This plate carries the motor of a small centrifuge on three rubber mounts. Take the shaft axis as datum, x right, y to the rear.

The mounts are 20 mm in diameter, with M6 screws from above, at radius 60 and at 30°, 150° and 270°. The motor stands on top: 80 mm in diameter, four M5 screws from below on radius 28 at 45°, 135° and so on. Its leads come out downward within 12 mm of the axis. Beside it stands an acceleration sensor, 26 x 14, centred at (10, 52), with M3 screws at x 1 and 19. The mounts insulate the assembly, so an M4 earth stud is needed at (−20, 52).

Motor, rotor and tubes weigh about 3.5 kg. A tube 1 g heavier than the one opposite adds up to 43 N, turning at 6,000 rpm; take it 85 mm above the plate. A full tube weighs 22 g, and its centre of mass runs at radius 78 mm, 99 mm above the plate. We build 2,000 a year.

Three mounts suggest a triangle. Its corners are rounded at R14 about the mount holes, which leaves 4 mm round each rubber. Its flat sides lie 44 mm from the axis, so the motor's 40 mm radius is fully supported.

Taken without the rubber's relief, the worst mount carries about 11 N of weight plus 43 x 85 / (1.5 x 60) = 41 N. At the front mount, 40 mm from the line of the nearest motor screws, on a section about 68 mm wide and 3 mm thick, that gives 52 x 40 / 101 = 21 MPa. Mild steel S235 at 3 mm is ample for that, and takes the sensor's M3 threads and a pressed earth stud.

A full tube with none opposite is another matter: at full speed it would pull 0.022 x 0.078 x 628² = 680 N, and the same sum, with 99 mm for the 85, gives about 300 MPa, past the steel's 235 MPa. The sensor therefore has to stop such a run by 1,500 rpm, where the tube pulls 43 N.

A 56 x 28 tab on the rear side holds sensor and stud clear of the motor. A 30 mm centre hole passes the leads. Everything is flat, so the plate is laser cut, tapped, deburred and zinc plated, with no tool to pay for.

CAD program (OpenSCAD, mm):

```openscad
// Motor plate.

$fn = 96;

THICK = 3;
THIRDS = [30, 150, 270];
MOUNTS = [for (a = THIRDS) 60 * [cos(a), sin(a)]];
MOTOR_HOLES = [for (a = [45, 135, 225, 315]) 28 * [cos(a), sin(a)]];
SENSOR_AT = [10, 52];
SENSOR_HOLES = [for (x = [-9, 9]) SENSOR_AT + [x, 0]];
BOND = [-20, 52];  // on the motor plate, which its rubber mounts insulate

module holes(spots, d) {
    for (at = spots)
        translate(at)
            circle(d = d);
}

module outline() {
    hull()
        for (at = MOUNTS)
            translate(at)
                circle(r = 14);

    // for the sensor and the earth stud
    translate([0, 47])
        offset(r = 3)
            square([56 - 2 * 3, 28 - 2 * 3], center = true);
}

module plate() {
    linear_extrude(height = THICK)
        difference() {
            outline();
            holes(MOUNTS, 6.6);
            holes(MOTOR_HOLES, 5.5);
            holes(SENSOR_HOLES, 3);
            holes([BOND], 4);
            holes([[0, 0]], 30);
        }
}

plate();
```
